Inside a dispenser's bridge, a small cable chain follows the head. Its lower run needs something to lie on, and its fixed end something to hold it.

Datum: mid-beam x = 0, the beam's back face y = 0 with y rearward, the chain's underside z = 0. The beam has M3 threads at x = -150, -60 and 30, z = 12.5.

The chain is 22.5 wide and lies at y = 5.5 to 28. Its fixed end covers x = -10 to 6 and takes two M3 screws from above at x = -1.5, y = 12.75 and 20.75. With the head at its far left, the lower run lies flat as far as x = -167. Four leads, 3 to 5 thick, enter from the right and must be tied down near x = 38, so that no pull reaches the chain.

A cover closes the space at y = 31 and z = -10. Chain and leads weigh only a few newtons. The shelf is hidden and dry. Make 300 a year.

The load is trifling, so reach and room decide the shape. An L of 2 mm DC01 steel, cut by laser and bent once, gives a floor for the chain and a wall for the screws. It is out of sight, so zinc is enough.

The floor runs from x = -175 to 50. On the left that is 8 beyond the last point where the chain lies flat, so it never drops off the end. On the right it leaves room for the tie. It is 28 deep, level with the chain's rear edge and 3 short of the cover.

The wall stands 20 above the floor, with three 3.4 holes. Low button heads on it end at about y = 3.7, and the chain starts at 5.5, so it runs past them freely.

The chain's end is screwed straight into two M3 threads in the floor. Four turns of thread are enough for so light a pull. A slot of 6 x 2 at x = 38 takes a cable tie, which goes round the leads and the floor's rear edge.

CAD program (build123d, mm):

```python
"""Chain shelf."""

from functools import cache
from build123d import *

CLEARANCE = {3: 3.4, 4: 4.5, 5: 5.5, 6: 6.6, 8: 9}
BRACKET_T = 2
BRIDGE_Y = 149
BEAM_BACK_S = -6
HEAD_X = -6.5
X_DRIVE_Y = BRIDGE_Y + 49.5
CABLE_ARM_XS = (-12, 39)
CHAIN = (22.5, 15)
CHAIN_ROOM = (16, 10.5)
CHAIN_R = 38
CHAIN_Y = 221.25
CHAIN_Z = 414
CHAIN_FIXED_X = -10
CHAIN_SCREW_AT = (8.5, 4)
CHAIN_REAR_Y, CHAIN_ZS = CHAIN_Y + CHAIN[0] / 2, (CHAIN_Z - CHAIN_R, CHAIN_Z + CHAIN_R)
CHAIN_ENDS_X = (CHAIN_FIXED_X, HEAD_X + CABLE_ARM_XS[0])
SHELF_XS, SHELF_H, SHELF_SCREW_XS, SHELF_SCREW_Z = (-175, 50), 20, (-150, -60, 30), 381
TIE = (18, 7, 3.6)
TIE_SLOT = (6, 2)
SHELF_TIE_X = 38
UP = (0, 0, 1)
RIGHT = (1, 0, 0)
BACK = (0, 1, 0)
SIDES = (-1, 1)


def facing(point, way, across=None):
    """A place whose z points along way."""
    return Plane(origin=point, z_dir=way, x_dir=across or (UP if way[0] else RIGHT)).location


CHAIN_ENDS = [Pos(x, CHAIN_Y, z) for x, z in zip(CHAIN_ENDS_X, CHAIN_ZS)]


def rod(places, d, zs, mode=Mode.ADD):
    """A cylinder between two levels of each place."""
    with Locations(*places), Locations((0, 0, sum(zs) / 2)):
        Cylinder(d / 2, abs(zs[1] - zs[0]), mode=mode)


def drilled(places, d, depth):
    rod(places, d, (-depth, 0), Mode.SUBTRACT)


def outline(corners, radii=0):
    """A polygon; radii is one for all corners, or {corner's number: radius}."""
    with BuildSketch() as sketch:
        Polygon(*corners, align=None)
        for k, r in (radii if isinstance(radii, dict) else dict.fromkeys(range(len(corners)), radii)).items():
            if r:
                fillet(sketch.vertices().sort_by_distance((*corners[k], 0))[0], r)
    return sketch.sketch


def folded(line, t, r=None):
    """The section of a bent sheet. line is one of its faces, drawn with sharp corners; the metal lies on its left."""
    r, points = r or t, [Vector(p) for p in line]
    lefts = [Vector(a.Y - b.Y, b.X - a.X).normalized() for a, b in zip(points, points[1:])]
    other = [p + (a + b) * (t / (1 + a.dot(b))) for p, a, b in zip(points, lefts[:1] + lefts, lefts + lefts[-1:])]
    radii = {}
    for k, (a, b) in enumerate(zip(lefts, lefts[1:]), 1):
        radii[k], radii[2 * len(line) - 1 - k] = (r + t, r) if a.cross(b).Z > 0 else (r, r + t)
    return outline([(p.X, p.Y) for p in points + other[::-1]], radii)


def along_x(sketch, xs, mode=Mode.ADD):
    """Extrudes a sketch of (y, z)."""
    extrude(Plane.YZ.offset(xs[0]) * sketch, xs[1] - xs[0], dir=RIGHT, mode=mode)


def along_z(sketch, zs, mode=Mode.ADD):
    extrude(Plane.XY.offset(zs[0]) * sketch, zs[1] - zs[0], dir=UP, mode=mode)


def slots(places, length, width, angle=0):
    with BuildSketch() as sketch:
        with Locations(*places):
            SlotOverall(length, width, rotation=angle)
    return sketch.sketch


def chain_screws(k):
    """On the floor of the chain's fixed (0) or moving (1) end."""
    return [CHAIN_ENDS[k] * Pos(CHAIN_SCREW_AT[0], side * CHAIN_SCREW_AT[1], -CHAIN_ROOM[1] / 2) for side in SIDES]


SHELF_HOME = Pos(0, X_DRIVE_Y - BEAM_BACK_S, CHAIN_ZS[0] - CHAIN[1] / 2)
SHELF_SCREWS = [facing((x, SHELF_HOME.position.Y, SHELF_SCREW_Z), BACK) for x in SHELF_SCREW_XS]


@cache
def make_chain_shelf():
    """On the beam's back; it bears the chain's lower run, and the leads are tied to it where they go in"""
    home, edge = SHELF_HOME.inverse(), CHAIN_REAR_Y - SHELF_HOME.position.Y
    with BuildPart() as shelf:
        along_x(folded([(0, SHELF_H), (0, -BRACKET_T), (edge, -BRACKET_T)], BRACKET_T), SHELF_XS)
        rod([home * p for p in SHELF_SCREWS], CLEARANCE[3], (0, BRACKET_T), Mode.SUBTRACT)
        drilled([home * p for p in chain_screws(0)], 3, CHAIN[1])
        along_z(slots([(SHELF_TIE_X, edge - TIE[0] - TIE_SLOT[1] / 2)], *TIE_SLOT), (-BRACKET_T, 0), Mode.SUBTRACT)
    return shelf.part


result = make_chain_shelf()
```
